Each of the three loading ports on our pod washer needs a front panel: 60 a year. Heights are in mm above the floor, widths from the port's middle.

- Welded jambs stand 650 apart, give or take a few millimetres. Their sides have M5 threads at 900 and 1950, 11 behind the front face. The sill's top is at 735 and the head bar starts at 2140.
- A pod 390 wide travels through, its top at 1235. Behind the panel a shutter 628 wide closes from 792 to 1275.
- The pod's track plate, 360 wide, lies on the sill and runs through the panel. With its stage built on, it is put in from the front and lowered into place. Outside, a shelf 366 wide butts against the panel up to 815.
- A lamp strip, 410 x 65, is centred at 1318. Its lamps reach through, and M4 screws enter from behind at ±190. Cables pass through the jambs at that height, 16 behind the face.

Operators see this face in a clean room.

This panel needs several openings, so it is cut by laser from 1.5 mm 304, folded to a pan 20 deep and polished.

The window is 490 wide and runs from 795 to 1245. The pod has 50 to spare at each side and 10 above. The shutter overlaps the window by 69 at the sides and 30 at the top.

Below the window, a slot 366 wide runs out through the lower edge. The track plate has 3 clear on each side. A bridge of sheet here would stop the track from being lowered onto the sill. But the slot is exactly as wide as the shelf, so the shelf's plain sides have no sheet to butt against, and a slit shows beside them wherever the jambs stand a little off. A narrower slot would take the track plate's 3, which the same scatter needs. So the shelf's designer is asked for lips 10 wide on both sides, turned outward against the panel, whose face is flat beside the slot. Without these lips the slit stays.

An opening of 350 x 45 takes the lamps, and the strip hides its edges. Notches 20 high in the side flanges let the cable through.

The pan is 646 wide, 4 less than the bay. One side is screwed fast and the other slides on shoulder screws, which takes up the jambs' scatter. The screws are 1050 apart, so the lower holes are round and the upper ones are slots with 2 of room either way.

The pan's lower edge is at 736, 1 above the sill. The round holes leave only 0.15 to 0.25 of play, so if the pan lay on the sill, a fold that is 0.5 out would keep the screws from their threads.

CAD program (FreeCAD, mm):

```python
"""Port panel, seen from the front: x from the port's middle, y up from 1436.5 above the floor, z outward from the face."""

import FreeCAD as App
import Part
from FreeCAD import Vector
import math


def span(size, middle=0):
    return (middle - size / 2, middle + size / 2)


def size_of(limits):
    return limits[1] - limits[0]


def middle(limits):
    return sum(limits) / 2


PX = Vector(1, 0, 0)
NX = Vector(-1, 0, 0)
DOWN = Vector(0, 0, -1)
HEAD_Z = 2140
SKIN = 1.5
PAN = 20
JAMB = 40
PANEL_SCREW_IN = 11  # behind the skin's face
PANEL_PLAY, SHOULDER_SCREW = 4, (6, 10, 9.5)  # a panel is that much narrower than its opening; shoulder, its length and that of the thread
FAR_SLOT_SHIFT = 2  # of two screws that stand far apart, the second has a slot with that much room either way
PORT_PITCH = 690
BAY = PORT_PITCH - JAMB
SILL_Z = 735
WINDOW_W, WINDOW_Z = 490, (795, 1245)
PORT_SCREWS_Z = (900, 1950)
STRIP_W = 410
STRIP_H = 65
STRIP_Z = 1318
STRIP_SCREWS_X = span(380)
SHELF_W = 366
BUS_Y = 16
BUS_HOLE = 16
CLEAR = {3: 3.4, 4: 4.5, 5: 5.5, 6: 6.6, 8: 9, 10: 11, 12: 13.5}


def block(xs, ys, zs, r=0, about=Vector(0, 0, 1)):
    """A box between limits, its edges along one axis rounded."""
    (x0, x1), (y0, y1), (z0, z1) = sorted(xs), sorted(ys), sorted(zs)
    box = Part.makeBox(x1 - x0, y1 - y0, z1 - z0, Vector(x0, y0, z0))
    if not r:
        return box
    edges = [e for e in box.Edges
             if (e.Vertexes[1].Point - e.Vertexes[0].Point).cross(about).Length < 1e-6]
    return box.makeFillet(r, edges)


def bent_line(half, top, bottom, r):
    """Edges up at +x, across and down at -x, with rounded corners."""
    k = r * math.sqrt(0.5)
    x, z = half - r, top - r
    return [
        Part.LineSegment(Vector(half, 0, bottom), Vector(half, 0, z)).toShape(),
        Part.Arc(Vector(half, 0, z), Vector(x + k, 0, z + k), Vector(x, 0, top)).toShape(),
        Part.LineSegment(Vector(x, 0, top), Vector(-x, 0, top)).toShape(),
        Part.Arc(Vector(-x, 0, top), Vector(-x - k, 0, z + k), Vector(-half, 0, z)).toShape(),
        Part.LineSegment(Vector(-half, 0, z), Vector(-half, 0, bottom)).toShape(),
    ]


def folded(size, depth, t, length):
    """Sheet bent to a channel along y, open below; the inside radius is one thickness."""
    half = size / 2
    outside = bent_line(half, 0, -depth, 2 * t)
    inside = bent_line(half - t, -t, -depth, t)
    ends = [Part.LineSegment(Vector(s * half, 0, -depth), Vector(s * (half - t), 0, -depth)).toShape()
            for s in (-1, 1)]
    section = Part.Face(Part.Wire(outside + [ends[0]] + inside[::-1] + [ends[1]]))
    section.translate(Vector(0, -length / 2, 0))
    return section.extrude(Vector(0, length, 0))


def pan(width, height, depth=PAN, sheet=SKIN):
    """A skin panel: face on z = 0, four flanges folded back, corners relieved."""
    sides = folded(width, depth, sheet, height - 4 * sheet)
    ends = folded(height, depth, sheet, width - 4 * sheet).rotated(Vector(0, 0, 0), Vector(0, 0, 1), 90)
    return sides.fuse(ends).removeSplitter()


def hole_and_slot(d, points, way, depth):
    """The first hole is round and locates the piece; the far one is a slot that points at it."""
    first, far = points
    along = (far - first).normalize()
    tip, side = along * (d / 2), way.cross(along) * (d / 2)
    a, b = far - along * FAR_SLOT_SHIFT, far + along * FAR_SLOT_SHIFT
    slot = Part.Wire([
        Part.LineSegment(a + side, b + side).toShape(),
        Part.Arc(b + side, b + tip, b - side).toShape(),
        Part.LineSegment(b - side, a - side).toShape(),
        Part.Arc(a - side, a - tip, a + side).toShape(),
    ])
    return [Part.makeCylinder(d / 2, depth, first, way), Part.Face(slot).extrude(way * depth)]


def fixed_panel(along, up, screws, sheet=SKIN):
    """Screwed from inside to the post at -x; the other flange slides on shoulder screws, and so takes up the scatter of the welded posts."""
    panel = pan(size_of(along) - PANEL_PLAY, size_of(up), sheet=sheet)
    panel.translate(Vector(-PANEL_PLAY / 2, 0, 0))
    points = [Vector(0, z - middle(up), -PANEL_SCREW_IN) for z in screws]
    for d, way in ((CLEAR[5], NX), (SHOULDER_SCREW[0] + 0.3, PX)):
        for hole in hole_and_slot(d, points, way, size_of(along) / 2):
            panel = panel.cut(hole)
    return panel


PORT_PANEL_Z = (SILL_Z + 1, HEAD_Z - 3)  # clear of the sill, so that the screws alone set its height

level = middle(PORT_PANEL_Z)
panel = fixed_panel(span(BAY), PORT_PANEL_Z, PORT_SCREWS_Z)
panel = panel.cut(block(span(WINDOW_W), [z - level for z in WINDOW_Z], (-SKIN, 0), 6))
panel = panel.cut(block(span(SHELF_W), (SILL_Z - level, WINDOW_Z[0] - level), (-PAN, 0)))
panel = panel.cut(block(span(STRIP_W - 60), span(STRIP_H - 20, STRIP_Z - level), (-SKIN, 0), 5))
for x in STRIP_SCREWS_X:
    panel = panel.cut(Part.makeCylinder(CLEAR[4] / 2, SKIN, Vector(x, STRIP_Z - level, 0), DOWN))
panel = panel.cut(block(span(BAY), span(BUS_HOLE + 4, STRIP_Z - level), (-2 * PAN, BUS_HOLE / 2 - BUS_Y), 5, PX))  # the flanges clear the boards' cables

result = panel.removeSplitter()
Part.show(result)
```
